A drone's wing needs an upturned end to cut tip losses without much more span. Design the right one, two a year.

All from the nose of the wing's tip section:
- The tip section has a 178 chord, is 15% thick with 8.5% camber, and is set 2.4° nose-up. The surfaces must meet flush.
- Two 4 mm carbon dowels, 16 long, project half their length from the wing's end: 48 and 91 aft, 12 up.
- Stay within 70 outboard.
- Air load is about 5 N sideways at 20 m/s.
- If the aircraft lands leaning, this part must touch the ground before the neutral aileron, whose trailing edge hangs 8 below the nose.
- It is bonded on, and light, because it sits at the end of the wing.

Five newtons of air load allow a thin hollow shell, while the ground contact asks for something solid. Sintered PA12 gives both in one piece, and the curved blend needs no mould.

The section turns up through 83° on a 36 radius, then runs straight to 171 above the nose, leaning out 7°. That keeps it under 60 outboard. A smooth bend avoids the sharp inside corner of a plate set on the tip. The chord tapers to 80, and thickness falls from 15% to 11% through the bend. The skin is about 1 thick.

At the root, a 1 mm rib carries two bosses with 4.15 holes for the dowels, and a window lets the powder out. Below it a solid keel, 4 thick, reaches 14 under the nose, which is 6 lower than the neutral aileron. The shell is filled solid above the keel's flat foot, so a knock there does not punch through the skin. The keel's sloping front, about 30 long, has only the skin and the edge of the rib above it.

The model, in build123d:

```python
"""Right winglet, mirrored from the left one.

x runs from the aircraft's middle to the pilot's left, y aft, z up. The nose of the wing's tip section lies at (-1195, 74, -14).
"""

import math
from functools import cache
from build123d import *

RIB = 1.0
WALL = 1.2  # closed top end
EDGE = 1.2  # blunt trailing edges
ROOT, KINK, TIP = 185, 705, 1195
ROOT_FOIL = (-22, -12, 326, 0.15, 0.072, 2.4)
KINK_FOIL = (8, -14, 272, 0.15, 0.076, 2.9)
TIP_FOIL = (74, -14, 178, 0.15, 0.085, 2.4)
WINGLET_R, WINGLET_TURN, WINGLET_TOP, WINGLET_RAKE, WINGLET_TAIL = 36, 83, 157, 5, 258
WINGLET_NOSE, WINGLET_TIP_NOSE = (TIP_FOIL[0], 80, 88, 98, 107), 178
SKID_W = 4
TIP_SKID = ((130, -12), (170, -28), (222, -28), (230, -16), (190, -10))
DOWEL_Y, DOWEL_Z, DOWEL_D, DOWEL_L = (122, 165), -2, 4, 16
ADD = Mode.ADD
CUT = Mode.SUBTRACT
BASE = (Align.CENTER, Align.CENTER, Align.MIN)


def sin(a):
    return math.sin(math.radians(a))


def cos(a):
    return math.cos(math.radians(a))


def tan(a):
    return math.tan(math.radians(a))


def block(xs, ys, zs, mode=ADD, frame=Plane.XY):
    """A box between two values on each axis."""
    with Locations(frame.location * Pos(sum(xs) / 2, sum(ys) / 2, sum(zs) / 2)):
        Box(*(abs(b - a) for a, b in (xs, ys, zs)), mode=mode)


def rod(a, b, d, mode=ADD, frame=Plane.XY):
    """A boss or a bore from one point to another."""
    a, b = (frame.from_local_coords(Vector(p)) for p in (a, b))
    with Locations(Plane(a, z_dir=b - a).location):
        Cylinder(d / 2, (b - a).length, align=BASE, mode=mode)


def outline(plane, *runs):
    """A face from runs of points: two make a line, three an arc, more a spline. Lines close the gaps between them."""
    runs = [[plane.from_local_coords(Vector(p)) for p in run] for run in runs]
    edges = []
    for run, after in zip(runs, runs[1:] + runs[:1]):
        if len(run) == 2:
            edges.append(Edge.make_line(*run))
        elif len(run) == 3:
            edges.append(Edge.make_three_point_arc(*run))
        elif len(run) > 3:
            edges.append(Edge.make_spline(run, parameters=list(range(len(run)))))
        if (after[0] - run[-1]).length > 1e-6:
            edges.append(Edge.make_line(run[-1], after[0]))
    return Face(Wire(edges))


def corners(plane, points, radius=0):
    face = outline(plane, *[[p] for p in points])
    return face.fillet_2d(radius, face.vertices()) if radius else face


def at_x(x):
    return Plane.YZ.offset(x)


def foil(nose_y, nose_z, chord, thick, camber=0, incidence=0, share=1):
    """NACA four-digit thickness on a parabolic camber line, over that share of its chord."""
    def point(u):
        s = share * u * u
        half = 5 * thick * chord * (0.2969 * math.sqrt(s) - 0.126 * s - 0.3516 * s**2 + 0.2843 * s**3 - 0.1036 * s**4) + s * EDGE / 2
        return Vector(nose_y + chord * s, nose_z + chord * s * (4 * camber * (1 - s) - tan(incidence)) + math.copysign(half, u))
    return point


def blend(a, b, share):
    return lambda u: a(u) * (1 - share) + b(u) * share


def inset(profile, u, wall):
    along = (profile(u + 1e-4) - profile(u - 1e-4)).normalized()
    return profile(u) + Vector(along.Y, -along.X) * wall


def skin_at(profile, y, side, wall=0):
    """The point at y on the upper (1) or lower (-1) side."""
    return inset(profile, side * math.sqrt((y - profile(0).X) / (profile(1).X - profile(0).X)), wall)


def section(plane, profile, wall=0, end=None, steps=14):
    end = end or (0.98 if wall else 1)
    return outline(plane, [inset(profile, end * k / steps, wall) for k in range(steps, -steps - 1, -1)])


def wing(x):
    if x <= KINK:
        return blend(foil(*ROOT_FOIL), foil(*KINK_FOIL), (x - ROOT) / (KINK - ROOT))
    return blend(foil(*KINK_FOIL), foil(*TIP_FOIL), (x - KINK) / (TIP - KINK))


def rib_windows(x, profile, spans, margin=4, depth=RIB + 0.5):
    """Ways for powder through the rib at x."""
    faces = [corners(at_x(x), [skin_at(profile, y, side, margin) for side, ys in ((1, (a, (a + b) / 2, b)), (-1, (b, a))) for y in ys], 2.5) for a, b in spans]
    extrude(faces, depth, both=True, mode=CUT)


def dowel_bosses(x1, d):
    for y in DOWEL_Y:
        rod((TIP, y, DOWEL_Z), (x1, y, DOWEL_Z), d, CUT)


def winglet_sections(wall):
    """Five sections round the bend and ten up the blade. Camber and thickness fade on the way."""
    nose_y, nose_z, chord, thick, camber, incidence = TIP_FOIL
    bend = len(WINGLET_NOSE) - 1
    blade = (WINGLET_TOP - nose_z - WINGLET_R * (1 - cos(WINGLET_TURN))) / sin(WINGLET_TURN)
    for k in range(bend + 11):
        round_, up = min(k / bend, 1), max(k - bend, 0) / 10
        turn = WINGLET_TURN * round_
        y = WINGLET_NOSE[min(k, bend)] + (WINGLET_TIP_NOSE - WINGLET_NOSE[-1]) * up
        way = Vector(cos(turn), 0, sin(turn))
        origin = Vector(TIP + WINGLET_R * sin(turn), y, nose_z + WINGLET_R * (1 - cos(turn))) + way * (blade * up)
        end = nose_y + chord + (WINGLET_TAIL - nose_y - chord) * round_
        plane = Plane(origin, x_dir=Vector(0, cos(WINGLET_RAKE * up), 0) - way * sin(WINGLET_RAKE * up), z_dir=way * cos(WINGLET_RAKE * up) + Vector(0, sin(WINGLET_RAKE * up), 0))
        yield plane, section(plane, foil(0, 0, end - y, thick - 0.04 * round_, camber * (1 - 0.7 * round_), incidence * (1 - 0.6 * round_ - 0.4 * up)), wall, 0.92 if wall else 1)


@cache
def make_left_winglet():
    planes, faces = zip(*winglet_sections(1.05))
    with BuildPart() as room:
        loft(faces)
        block((0, TIP + RIB), (0, 400), (-80, 15), CUT)
        block((-50, 150), (-30, 30), (-WALL, 10), CUT, planes[-1])
        block((0, TIP + RIB + SKID_W), (TIP_SKID[1][0], 400), (-80, 15), CUT)  # solid over the skid's flat foot
        dowel_bosses(TIP + DOWEL_L / 2 + 1.5, DOWEL_D + 3)
    with BuildPart() as winglet:
        loft([face for _, face in winglet_sections(0)])
        extrude(corners(at_x(TIP + RIB / 2), TIP_SKID), SKID_W, dir=(1, 0, 0))
        add(room.part, mode=CUT)
        rib_windows(TIP, wing(TIP), [(DOWEL_Y[0] + 9, DOWEL_Y[1] - 9)], 5)
        dowel_bosses(TIP + DOWEL_L / 2 + 0.2, DOWEL_D + 0.15)
    return winglet.part


part = make_left_winglet()

with BuildPart() as other:
    add(mirror(part, Plane.YZ, mode=Mode.PRIVATE))

result = other.part
```
